This part closes one end of a gas purifier's shell and carries its port. Datum is the shell's end face, outward positive.

- Shell: 316L stainless, 38.1 mm outside, bored 35.3 mm H9 for 2 mm, then at least 34.3 mm. The joint is permanent, flush and gas-tight.
- Filter: a porous steel disc, 22 by 4 mm, lying from -9 to -5 mm, held against 69 bar from either side. At one end a flat perforated plate bears on this part at -9.8 mm.
- Line: 1/8 in twin-ferrule fitting. Male thread 5/16-20 UN-2A ending at 14.3 mm, 40° seat 5 mm wide at its mouth, stop for 3.175 mm tube at 7.8 mm. The nut reaches back to 8.6 mm, and moves 1 mm further when tightened.

The nut is tightened to 3 N·m while a second wrench holds this part. Dry air, 500 mL/min, should spread over the filter. Make 6,000 a year.

One piece of 316L, turned from bar, needs no joint between the port and the part that closes the shell. A 35.2 mm spigot, 1.5 mm long, centres it; being short, it should melt into the girth weld and leave no crevice.

The disc is pressed into a 21.9 mm pocket on a 27 mm hub. A 0.8 mm lip, turned straight, is rolled 1 mm over its rim. At 69 bar the lip carries 2.6 kN, or 47 MPa in shear. Behind the disc, a 19 mm chamber with a 140° cone spreads the air from the 2.3 mm bore.

Outside, a 25.4 mm boss has flats 19.05 mm apart for a 3/4 in wrench. The boss ends at 6.4 mm, 2.2 mm short of the nut, so there is room to tighten. The 6.3 mm neck gives the threading tool its run-out. With the 3.35 mm tube socket inside, it sees 66 MPa of shear at 3 N·m, against about 98 at yield.

CAD program (CadQuery, mm):

```python
"""End cap. Origin in the plane of the weld, port toward +z."""

from math import radians, tan
import cadquery as cq

BODY_D = 38.1
REGISTER_D = 35.3
EDGE = 0.1  # margin for picking the edge at the neck's root
CAP_H = 3  # from the buffed weld to the shoulder
RIM_R = 2.5
BOSS_D, BOSS_H, BOSS_R = 25.4, 3.4, 0.5
FLATS_AF, FLATS_H = 19.05, 2.7  # 3/4 in wrench
SPIGOT_D, SPIGOT_L, LEAD_IN = REGISTER_D - 0.1, 1.5, 0.2  # short, so that the weld takes it in and leaves no crevice
HUB_D, HUB_L = 27, 8  # carries the frit
CONE_D, CONE_ANGLE, PLENUM_H = 19, 140, 1  # spreads the gas over the frit
FRIT_D, FRIT_T, FRIT_GRIP = 22, 4, 0.1  # bears the full 69 bar either way; the porous rim crushes into the pocket
LIP_T, LIP_ROOT = 0.8, 1  # thin wall round the frit, and its free length up to the frit's face
LIP_L, LIP_W = 1.55, 1  # stands past the frit as turned, and covers its rim once rolled in
INSERTION = 12.7
THREAD_D = 7.94
THREAD_L = 5.6
NECK_D, NECK_L, NECK_R = 6.3, 2.3, 0.4
PORT_D, LINE_SOCKET_D = 2.3, 3.35  # takes 1/8 in tube up to its limit of 3.3
SEAT_D, SEAT_ANGLE = 5, 40
NOSE_D = 3.7
FRONT_L, MOUTH_D = 4.3, 4.5
BACK_L = 2.1
NUT_L = 11.9
CHAMBER_L = 9.9
CAP_TOP = CAP_H + BOSS_H
POCKET_D = FRIT_D - FRIT_GRIP
LIP_D = POCKET_D + 2 * LIP_T
SEAT_SLOPE = tan(radians(SEAT_ANGLE / 2))
SEAT_L = (SEAT_D - LINE_SOCKET_D) / 2 / SEAT_SLOPE
THREAD_CHAMFER = (THREAD_D - NECK_D) / 2
PLUG_L = FRONT_L - (MOUTH_D - NOSE_D) / 2 + BACK_L  # as long as a nested pair of ferrules
FRIT_AT = -HUB_L - LIP_ROOT
FRIT_SEAT = FRIT_AT + FRIT_T
CONE_TIP = FRIT_SEAT + PLENUM_H + CONE_D / 2 / tan(radians(CONE_ANGLE / 2))
STUB_AT = CAP_TOP + NECK_L + THREAD_L
PLUG_AT = STUB_AT - (SEAT_D - NOSE_D) / 2 / SEAT_SLOPE
NUT_AT = PLUG_AT + PLUG_L - CHAMBER_L
LINE_SOCKET_L = round(INSERTION - (NUT_AT + NUT_L - STUB_AT), 1)
rolled = True

cap = (
    cq.Workplane("XY")
    .circle(BODY_D / 2).extrude(CAP_H)
    .faces(">Z").edges().fillet(RIM_R)
    .faces(">Z").workplane().circle(BOSS_D / 2).extrude(BOSS_H)
    .faces(">Z").edges().fillet(BOSS_R)
)

# Neck and thread
neck_root = cq.selectors.BoxSelector(
    (-NECK_D, -NECK_D, CAP_TOP - EDGE), (NECK_D, NECK_D, CAP_TOP + EDGE), boundingbox=True
)
thread = (
    cq.Workplane("XY", origin=(0, 0, STUB_AT - THREAD_L))
    .circle(THREAD_D / 2).extrude(THREAD_L)
    .faces("|Z").edges().chamfer(THREAD_CHAMFER)
)
cap = (
    cap.faces(">Z").workplane().circle(NECK_D / 2).extrude(NECK_L)
    .edges(neck_root).fillet(NECK_R)
    .union(thread)
)

# Spigot and hub
for diameter, length in ((SPIGOT_D, SPIGOT_L), (HUB_D, HUB_L - SPIGOT_L)):
    cap = (
        cap.faces("<Z").workplane().circle(diameter / 2).extrude(length)
        .faces("<Z").edges().chamfer(LEAD_IN)
    )

# Lip: turned straight, then rolled in over the frit
cap = cap.faces("<Z").workplane().circle(LIP_D / 2).extrude(LIP_ROOT + (LIP_T if rolled else LIP_L))
if rolled:
    cap = cap.faces("<Z").edges().fillet(LIP_T)
frit_face = cq.Workplane("XY", origin=(0, 0, FRIT_AT))
cap = (
    cap.cut(frit_face.circle(POCKET_D / 2 - (LIP_W if rolled else 0)).extrude(-LIP_L))
    .cut(cq.Workplane("XY", origin=(0, 0, FRIT_AT)).circle(POCKET_D / 2).extrude(FRIT_T))
    .faces("<Z").edges(cq.selectors.RadiusNthSelector(0)).chamfer(LEAD_IN)
)

# Plenum and cone
plenum = (
    cq.Workplane("XZ")
    .polyline([(0, FRIT_SEAT), (CONE_D / 2, FRIT_SEAT), (CONE_D / 2, FRIT_SEAT + PLENUM_H), (0, CONE_TIP)])
    .close()
    .revolve(360, (0, 0, 0), (0, 1, 0))
)
cap = cap.cut(plenum)

# Gas bore, socket with the tube stop, and seat
seat = cq.Solid.makeCone(LINE_SOCKET_D / 2, SEAT_D / 2, SEAT_L, pnt=cq.Vector(0, 0, STUB_AT - SEAT_L))
cap = (
    cap.faces(">Z").workplane(origin=(0, 0, STUB_AT))
    .cboreHole(PORT_D, LINE_SOCKET_D, LINE_SOCKET_L)
    .cut(cq.Workplane(obj=seat))
)

# Wrench flats
flats = (
    cq.Workplane("XY", origin=(0, 0, CAP_TOP))
    .rarray(1, FLATS_AF + BODY_D, 1, 2)
    .rect(BODY_D, BODY_D)
    .extrude(-FLATS_H)
)
result = cap.cut(flats)
```
